We need 100 a year of the part that forms the hook at the end of a hoist's boom. A pair carries a humanoid robot by a lug behind its neck.

The datum is the centre of the boom's front end. The boom is a 30 × 30 × 3 mm square steel tube, and its last 100 mm are straight and rise forwards at 17 degrees when the boom is down. The lug's eye lies 35 mm ahead of the end along the tube and 8 mm above its axis. The lug is 29 mm wide, hangs on an M10 bolt and swings 15 degrees. Its back rests against the tube's open end, so nothing may cover that end.

Robot and payload weigh up to 600 N. Their centre lies in front of the eye, so the lug levers against the tube's lower edge, 23 mm below the eye. With the boom raised another 27 degrees, this pulls the pair forwards along the tube with about 8 kN.

Plates on the two sides of a 30 mm tube leave a 30 mm gap, which gives the 29 mm lug half a millimetre on each side. The tube's end stays open for the lug to rest on. So the part is a flat strap in 5 mm S355, laser-cut and welded on.

It has a 13 mm radius round a 10.3 mm hole and tapers to an 8 mm radius 45 mm behind the tube's end. That gives 53 mm of overlap for the weld.

The worst load is the pull along the tube, 4,000 N on each plate. That is 80 MPa under the bolt, on 10 × 5 mm, and about 51 MPa beside the hole, where 15.7 × 5 mm is left. Both are well below the steel's 355 MPa yield.

CAD program (CadQuery, mm):

```python
"""Hook plate, lying flat. The origin is the boom's pivot on the mast; x points backwards and y up, with the boom down.
The centre of the boom's front end is at x = -228.5, y = 133.8."""

import math
import cadquery as cq

CHEST = cq.Vector(0, 0, 1100)  # face of the waist's yaw drive
LUG_EYE = (72, 350)
HOIST_PLATE = 5
MAST_LEAN = 3
MAST_FOOT = cq.Vector(0, 270, 120)
BOOM_PIVOT = (0, 1180)
BOOM_RISE = 42
BOOM_BEND = 25
BOOM_R = 120
BOOM_RUNS = (18, 118, 100)
EYE_R = 13
END_R = 8


def polar(radius, degrees):
    return radius * math.cos(math.radians(degrees)), radius * math.sin(math.radians(degrees))


def point(place, x=0, y=0, z=0):
    return cq.Vector(*(place * cq.Location((x, y, z))).toTuple()[0])


def tilt(degrees):
    return cq.Location((0, 0, 0), (1, 0, 0), degrees)


MAST_AT = cq.Location(MAST_FOOT) * tilt(-MAST_LEAN)
BOOM_AT = point(MAST_AT, 0, *BOOM_PIVOT)
HOOK = CHEST + cq.Vector(0, *LUG_EYE)


def boom_tip():
    """The place of the boom's tip, z forward."""
    _, first, last = BOOM_RUNS
    root = tilt(90 - BOOM_RISE)
    bent = root * cq.Location((0, -BOOM_R, first)) * tilt(BOOM_BEND) * cq.Location((0, BOOM_R, 0))
    return bent * cq.Location((0, 0, last))


def on_boom(place, along):
    return point(place, z=along).toTuple()[1:]


eye = (HOOK - BOOM_AT).toTuple()[1:]
end = on_boom(boom_tip(), -45)

# direction from the eye to the other end, and the angle from it to the tangent points
du, dv = end[0] - eye[0], end[1] - eye[1]
heading = math.degrees(math.atan2(dv, du))
spread = math.degrees(math.acos((EYE_R - END_R) / math.hypot(du, dv)))


def on_circle(centre, radius, degrees):
    u, v = polar(radius, degrees)
    return centre[0] + u, centre[1] + v


result = (
    cq.Workplane("XY")
    .moveTo(*on_circle(eye, EYE_R, heading + spread))
    .threePointArc(on_circle(eye, EYE_R, heading + 180), on_circle(eye, EYE_R, heading - spread))
    .lineTo(*on_circle(end, END_R, heading - spread))
    .threePointArc(on_circle(end, END_R, heading), on_circle(end, END_R, heading + spread))
    .close()
    .moveTo(*eye)
    .circle(10.3 / 2)
    .extrude(HOIST_PLATE)
)
```
